Bowed wires on both faces of a drum-shaped cage keep it from lying flat. This part holds one wire end on the cage's hoop. Measure from the hoop rod's centre line: y along the cage's axis into the cage, z outward.

- Hoop: closed 2.2 mm carbon rod, centre line at 159 mm radius; it rolls on its outer surface, z 1.1, which stays clear.
- Wire: 1 mm carbon rod, sprung in. It starts 2.7° round the hoop from the datum, toward −x of right-handed axes, at 155.5 mm from the cage's axis, and leaves outward (toward −y) at 44 to 45.4° to the hoop's plane, depending on which of three wires it is.
- The sprung wire turns its end with about 0.03 N m.
- During gluing, a 1.5 mm template pin along y, at z −3.8, sets the part's place and angle.
- Sixty a year.

One part should serve all three wires. Their slopes differ by little more than a degree, so I aim the socket at the middle one, 43.7° along its length, where the wire has already begun to curve. A 1.2 mm hole, 8.1 mm deep, gives the 1 mm wire room for glue and for that difference.

The socket is 3 mm round, with 0.9 mm of wall. The wire's 0.03 N m becomes a couple of only some 6 N in it. A 3.8 mm stub joins it to the body, beside the pin's boss.

The body is a trough 27 mm long, glued on from inside because the hoop is already closed. Its lips stop 0.8 mm below the rolling surface. A 5.4 mm boss takes the template pin in a 1.7 mm hole.

The slanting socket would be awkward to mill and needs a slide in a mould. PA12 powder printing makes it directly; the holes are drilled after.

The model, in CadQuery:

```python
"""Wire node."""

import math
import cadquery as cq

GLUE = 0.2  # every printed socket is drilled this much wider than its rod
LEAD_IN, DRILL_POINT = 0.3, 118
SOCKET_DEPTH = 6
RING_R = 159
RING_ROD = 2.2
NODE_D = 4.4
NODE_L = 27
NODE_DROP, NODE_LIP = 0.6, 0.3  # a node is a trough inside the ring, whose lips end just past the rod's middle: the cage rolls on the bare rods
RUNG_R, RUNG_ROD = 155.2, 1.5
BOSS_D, BOSS_OUT, BOSS_IN = 5.4, 3, 4.3  # the template pin's boss, outward and inward of the ring; RUNG_R and RUNG_ROD are that pin's place and diameter
WIRE_R, WIRE_ROD, WIRE_TURN = 155.5, 1, -2.7  # the wire's socket stands beside the boss
WIRE_BOWS = (63, 64, 65)  # the three wires of a face lie one over another
WIRE_SOCKET_D, WIRE_SOCKET_L = 3, 8


def drilled(mouth, d, depth):
    """A drilled hole with its lead-in, and the drill's point beyond its depth."""
    point = d / 2 / math.tan(math.radians(DRILL_POINT / 2))
    drill = (
        cq.Workplane("XZ")
        .polyline([
            (0, 0),
            (d / 2 + LEAD_IN, 0),
            (d / 2, -LEAD_IN),
            (d / 2, -depth),
            (0, -depth - point),
        ])
        .close()
        .revolve(360, (0, 0), (0, 1))
    )
    return cq.Workplane(obj=drill.val().moved(mouth))


def bow_radius(bow):
    return (WIRE_R**2 + bow**2) / (2 * bow)


def bow_angle(bow):
    """Degrees by which a side wire leaves its ring's plane."""
    return math.degrees(2 * math.atan(bow / WIRE_R))


def turned(axis, angle):
    return cq.Location((0, 0, 0), axis, angle)


def round_ring(angle, radius):
    """A place on a node, by its angle and radius about the cage's axis."""
    return cq.Location((0, 0, -RING_R)) * turned((0, 1, 0), angle) * cq.Location((0, 0, radius))


WIRE_SLOPE = bow_angle(WIRE_BOWS[1]) - math.degrees(WIRE_SOCKET_L / 2 / bow_radius(WIRE_BOWS[1]))
WIRE_MOUTH = round_ring(WIRE_TURN, WIRE_R) * turned((1, 0, 0), 180 - WIRE_SLOPE) * cq.Location((0, 0, WIRE_SOCKET_L))
RUNG_NODE_HOLES = [(cq.Location((0, BOSS_IN, RUNG_R - RING_R)) * turned((1, 0, 0), -90), RUNG_ROD + GLUE, SOCKET_DEPTH)]
WIRE_NODE_HOLES = [*RUNG_NODE_HOLES, (WIRE_MOUTH, WIRE_ROD + GLUE, WIRE_SOCKET_L + 0.1)]
CAGE_AXIS = (0, -RING_R), (1, -RING_R)  # as a ring section sees it: its origin lies on the ring rod's centre line, and +x points into the cage


def ring_section(angle):
    """The plane across the ring's rod, this many degrees along it: x points into the cage, y away from its axis."""
    a = math.radians(angle)
    return cq.Plane(
        origin=(RING_R * math.sin(a), 0, RING_R * math.cos(a) - RING_R),
        xDir=(0, 1, 0),
        normal=(math.cos(a), 0, -math.sin(a)),
    )


d = NODE_D
drop = NODE_DROP
length = NODE_L
seats = RING_ROD
for_wire = True

arc, groove = math.degrees(length / RING_R), seats + GLUE
boss = (
    cq.Workplane("XZ", origin=(0, BOSS_IN, RUNG_R - RING_R))
    .circle(BOSS_D / 2)
    .extrude(BOSS_IN + BOSS_OUT)
    .faces("<Y")
    .edges()
    .fillet(0.6)
)
half_width = math.sqrt((d / 2) ** 2 - (drop + NODE_LIP) ** 2)
trough = (
    cq.Workplane(ring_section(-arc / 2))
    .moveTo(-half_width, NODE_LIP)
    .threePointArc((0, -drop - d / 2), (half_width, NODE_LIP))
    .close()
    .revolve(arc, *CAGE_AXIS)
)
node = boss.union(trough)
if for_wire:
    socket = cq.Workplane("XY").circle(WIRE_SOCKET_D / 2).extrude(-(WIRE_SOCKET_L + 1))
    foot = cq.Workplane("XY").circle(WIRE_SOCKET_D / 2 + 0.4).extrude(-(RING_R - drop - WIRE_R + 1.4))
    node = node.union(cq.Workplane(obj=socket.val().moved(WIRE_MOUTH)))
    node = node.union(cq.Workplane(obj=foot.val().moved(round_ring(WIRE_TURN, RING_R - drop))))
node = node.cut(
    cq.Workplane(ring_section(-arc))
    .center(0, groove)
    .slot2D(3 * groove, groove, 90)
    .revolve(2 * arc, (0, -RING_R - groove), (1, -RING_R - groove))
)
for hole in WIRE_NODE_HOLES if for_wire else RUNG_NODE_HOLES:
    node = node.cut(drilled(*hole))

result = node
```
